- Job: carries one of four lifting eyes on the deck of a field robot.
- It stands on the top face of an aluminium tube beam, 30 mm wide with a 2 mm wall. That face is the datum.
- The eye bolt is M10 to DIN 580, with a 17 mm thread and a 25 mm collar. The collar must seat 35 mm above the datum, level with the solar modules beside it.
- A cover plate lies 1 to 3 mm above the datum and has a 33 mm hole round the post's axis.
- Load: the robot weighs 1,770 N full. The pull is vertical, from a spreader bar, and two of the four eyes may carry it all.
- Outdoors, in rain.
- 40 a year.

A 2 mm beam wall cannot hold an M10 thread, so the thread goes into a solid post welded on top. I saw it from 25 mm round bar in 6061-T6, which welds to the aluminium beam. That diameter gives the eye's collar its full seat, leaves 2.5 mm of beam on each side for the weld, and stands 4 mm clear of the cover's hole.

The length is the 35 mm that the seat asks for. The thread is 22 mm deep for the bolt's 17, and its drill stops at 25, so 10 mm stays solid and no water gets through to the beam.

With two eyes carrying, each takes 885 N. On a weld ring of 25 mm diameter and 2 mm throat that is 885 / 157 = 5.6 MPa. Sawing and one tapped hole are all the machining it needs.

The model, in build123d:

```python
"""Rear eye post. z = 0 is the eye's seat; the datum, the beam's top face, lies at z = -35."""

from collections import namedtuple
from build123d import *

Bore = namedtuple("Bore", "at along d depth kind", defaults=("drill",))  # kind: drill, ream, tap (blind) or tap through
FOOTED = (Align.CENTER, Align.CENTER, Align.MIN)
DOWN = (0, 0, -1)
PITCH = {3: 0.5, 4: 0.7, 5: 0.8, 6: 1, 8: 1.25, 10: 1.5, 16: 2}
DECK_UNDER = 1145
BEAM_H = 50
DECK_TOP = DECK_UNDER + BEAM_H
TIE_AHEAD = 95  # a tie beam lies so far ahead of each axle beam
CROSS_TIE, CROSS_TIE_Y = 25, (345, 795, 385)  # under the stay's foot, the folded mast and the front lifting eyes
MODULE_H = 35
EYE_POST_D = 25
EYE_SEAT = DECK_TOP + MODULE_H
REAR_Y = 1305


def facing(point, direction):
    return Plane(point, z_dir=direction).location


def drill(holes):
    for d, depth, kind in dict.fromkeys(hole[2:] for hole in holes):
        with Locations(*[facing(hole.at, hole.along) * Pos(0, 0, -0.5) for hole in holes if hole[2:] == (d, depth, kind)]):
            Cylinder(d / 2, depth + 0.5, align=FOOTED, mode=Mode.SUBTRACT)
            if kind == "tap":
                Cylinder(tap_drill(d) / 2, depth + 0.5 + 2 * PITCH[d], align=FOOTED, mode=Mode.SUBTRACT)
            if kind == "ream":
                with Locations((0, 0, depth + 0.5)):
                    Cone(d / 2, 0, 0.3 * d, align=FOOTED, mode=Mode.SUBTRACT)  # the drill's point


def tap_drill(d):
    return round(d - PITCH[d] + 0.01, 1)


def disc(d, z0, z1, at=(0, 0), mode=Mode.ADD):
    with Locations((*at, (z0 + z1) / 2)):
        Cylinder(d / 2, abs(z1 - z0), mode=mode)


EYE_POSTS = {"Front eye post": (CROSS_TIE_Y[2], EYE_SEAT - DECK_UNDER - CROSS_TIE), "Rear eye post": (REAR_Y - TIE_AHEAD, EYE_SEAT - DECK_TOP)}  # y, height
EYE_TAPS = [Bore((0, 0, 0), DOWN, 10, 22, "tap")]
name = "Rear eye post"

with BuildPart() as post:
    disc(EYE_POST_D, -EYE_POSTS[name][1], 0)
    drill(EYE_TAPS)

result = post.part
```
